Two of these walls join a stainless chamber lid to the plate that carries an air cylinder.

- Lid and plate are 125 mm apart, and both are welded to the wall.
- The pair stands parallel, outer faces 134 mm apart. A 76 mm bellows moves between them on the centre line.
- Along the walls' length, a moving fork reaches 54 mm from the cylinder's axis, and the fixed 12 mm rod that guides it reaches 55 mm. Flat sheet covers close both open sides and must clear both.
- Each cover is held to each wall by one M4 × 10 screw at mid-height, through 1.2 mm of sheet and a 1.2 mm washer.
- The cylinder pulls plate and lid apart with up to 29.8 kN, shared by the two walls.
- Dry air, −5 to 60 °C. Quantity: 240 a year.

A plain rectangle does this job: 115 × 125 × 12.7 mm, cut from 304 plate and milled. 304 welds to the stainless lid without a mixed joint.

The 125 mm height is the gap it fills. The 115 mm width puts the covers 57.5 mm from the axis, 3.5 mm beyond the fork's reach and 2.5 mm beyond the rod's.

Each wall carries 14.9 kN on 115 × 12.7 mm, only 10 MPa. The welds are the weaker section: 4 mm fillets along both faces have 2 × 115 × 2.8 = 650 mm² of throat, or 23 MPa in plain tension. With outer faces at 134 mm, the thickness leaves 108.6 mm between the walls, 16 mm clear of the bellows on each side.

The cover screws go into M4 holes in the middle of the two upright edges, threaded 10 mm deep. The wall is symmetrical, so it can't be welded in the wrong way round.

The model, in CadQuery:

```python
"""Pedestal wall, lying flat: x runs along its length, y up its height and z through its thickness.

The origin is the middle of one broad face, not the cylinder's axis.
"""

import cadquery as cq

WALL_W = 115
WALL_H = 125
WALL_T = 12.7
WALL_TAP = (4, 0.7, 10, 13)  # diameter, pitch, thread depth, drill depth


def drilled(body, face, d, depth):
    return body.faces(face).workplane(centerOption="CenterOfBoundBox").hole(d, depth)


def tapped(body, face, d, pitch, thread_depth, drill_depth):
    body = drilled(body, face, d, thread_depth)
    return drilled(body, face, round(d - pitch, 1), drill_depth)


wall = cq.Workplane("XY").box(WALL_W, WALL_H, WALL_T, centered=(True, True, False))
for side in (">X", "<X"):
    wall = tapped(wall, side, *WALL_TAP)

result = wall
```
